Please design the large gear in the base drive of a robot arm. It takes the motor's motion from a pinion and turns the hollow input shaft of the main reducer.

Heights count upward from the shoulder on that shaft. The seat above it is 68.04 mm in diameter and 16 mm long, with a solid key 6 mm wide that reaches 36.8 mm from the axis and is 13 mm high. A bearing sits at 16 mm. The reducer's own gears end 2 mm below the shoulder. The room round the gear is 170 mm in diameter.

The pinion's axis is 105 mm away and must turn 3.375 times as fast. Peak torque on your gear is 37.6 N m, in both directions, at up to 1,140 rpm in grease. Play in this mesh shows at the end of the arm, divided by a further 32.5. We need 1,500 a year.

The ratio and the 105 mm centre distance suit module 1.5 with 108 teeth here and 32 on the pinion: 1.5 × 140 / 2 = 105. The tips then measure 165 mm across and clear the room by 2.5 mm all round.

Peak torque puts 37.6 / 0.081 = 464 N on the teeth. Over a 13 mm face that bends them by only about 55 MPa, so a plain flat disc is enough. I use 16MnCr5, turned, broached, hobbed and case-hardened, so that constant reversing doesn't wear play into the flanks.

Only the 68 mm bore is ground, for a light press on the shaft. The flanks stay as hardened, so each tooth is 0.04 mm thin to allow for distortion. The keyway reaches 37 mm from the axis, 0.2 beyond the key. A 90 mm hub stands 1 mm above the teeth and makes the gear 14 mm long, which leaves 2 mm to the bearing.

The model, in FreeCAD:

```python
"""J1 centre gear."""

import math
import FreeCAD as App
import Part
from FreeCAD import Vector

J1_WHEEL = (1.5, 108)
BACKLASH = 0.04  # off each gear, for flanks that are hobbed and case-hardened


def polar(radius, angle):
    return Vector(radius * math.cos(math.radians(angle)), radius * math.sin(math.radians(angle)), 0)


def teeth(module, count, backlash):
    """An involute spur gear's outline, 20 degrees, with a tooth on the x axis."""
    pitch = module * count / 2
    base, tip, root = pitch * math.cos(math.radians(20)), pitch + module, pitch - 1.25 * module

    def involute(r):
        angle = math.acos(base / r)
        return math.tan(angle) - angle

    def half(r):
        return math.degrees((math.pi * module / 2 - backlash) / (2 * pitch) + involute(pitch) - involute(r))

    radii, step = (root, (root + tip) / 2, tip), 360 / count
    edges = []
    for k in range(count):
        middle = k * step
        rising = [polar(r, middle - half(r)) for r in radii]
        falling = [polar(r, middle + half(r)) for r in reversed(radii)]
        edges += [
            Part.Arc(*rising).toShape(),
            Part.Arc(rising[-1], polar(tip, middle), falling[0]).toShape(),
            Part.Arc(*falling).toShape(),
            Part.LineSegment(falling[-1], polar(root, middle + step - half(root))).toShape(),
        ]
    return Part.Face(Part.Wire(edges))


# A spur gear: teeth from z = 0, then its hub
width = 13
hub = 90
length = 14
bore = 68
key = 6
key_top = 37

part = teeth(*J1_WHEEL, BACKLASH).extrude(Vector(0, 0, width))
part = part.fuse(Part.makeCylinder(hub / 2, length)).removeSplitter()
part = part.cut(Part.makeCylinder(bore / 2, length))

chamfer = 0.3
part = part.cut(Part.makeCone(bore / 2 + chamfer, bore / 2, chamfer))
part = part.cut(Part.makeCone(bore / 2, bore / 2 + chamfer, chamfer, Vector(0, 0, length - chamfer)))

part = part.cut(Part.makeBox(key_top, key, length, Vector(0, -key / 2, 0)))

result = part
Part.show(result)
```
